When a warden plugs the head or tail onto a decoy deer, this part guides it home and then carries the tilt. The lid's face is z = 0, z pointing toward the head.

The lower gear has a 10 mm bore from its face at z = 9 down to z = −25. The upper gear, fixed to the head, has a 10 mm bore that ends at z = 27.5, inside a 20 mm boss. A 3 mm spring pin crosses that boss at z = 23.5 and must lock your part to the upper gear. Teeth carry the torque. Weight and wind bend the joint by up to 6.5 N m. It is handled with dirty gloves, often in the rain, and plugged together every outing. Two per deer, 200 a year.

Repeated plugging in the wet asks for a smooth, rustproof pin, so this is turned from stainless 303, which also machines easily. At 9.9 mm it has 0.1 mm of play in both bores. The greatest bending is where it leaves the lower gear: 6,500 / (π × 9.9³ / 32) = 68 MPa, well within the steel's strength.

It is 51.5 mm long, from z = −24 to 27.5. That puts 33 mm in the lower gear and leaves 1 mm below the end, so the teeth seat before the shaft can bottom. The nose tapers by 1 mm on the radius over 3 mm, to find the bore by feel. A 3 mm cross hole at z = 23.5, drilled and reamed after turning, takes the pin. It lies near the upper end, away from the greatest bending.

The model, in build123d:

```python
"""Shaft."""

from build123d import *

PLATE_Z = 13.5
PLATE_T = 6
CHAMFER = 0.5
SOCKET_Z = -25
PIN_BOSS_L = 8
PIN_D = 3
SHAFT_TOP = PLATE_Z + PLATE_T + PIN_BOSS_L
PIN_Z = SHAFT_TOP - PIN_BOSS_L / 2
SHAFT_D, SHAFT_PLAY, SHAFT_END, SHAFT_NOSE = 10, 0.1, SOCKET_Z + 1, (1, 3)  # it carries the tilt and no torque

r = (SHAFT_D - SHAFT_PLAY) / 2
with BuildPart() as shaft:
    with BuildSketch(Plane.XZ):
        Polygon((0, SHAFT_END), (r - SHAFT_NOSE[0], SHAFT_END), (r, SHAFT_END + SHAFT_NOSE[1]), (r, SHAFT_TOP - CHAMFER), (r - CHAMFER, SHAFT_TOP), (0, SHAFT_TOP), align=None)
    revolve(axis=Axis.Z)
    with Locations(Plane.YZ), Locations((0, PIN_Z)):
        Hole(PIN_D / 2)

result = shaft.part
```
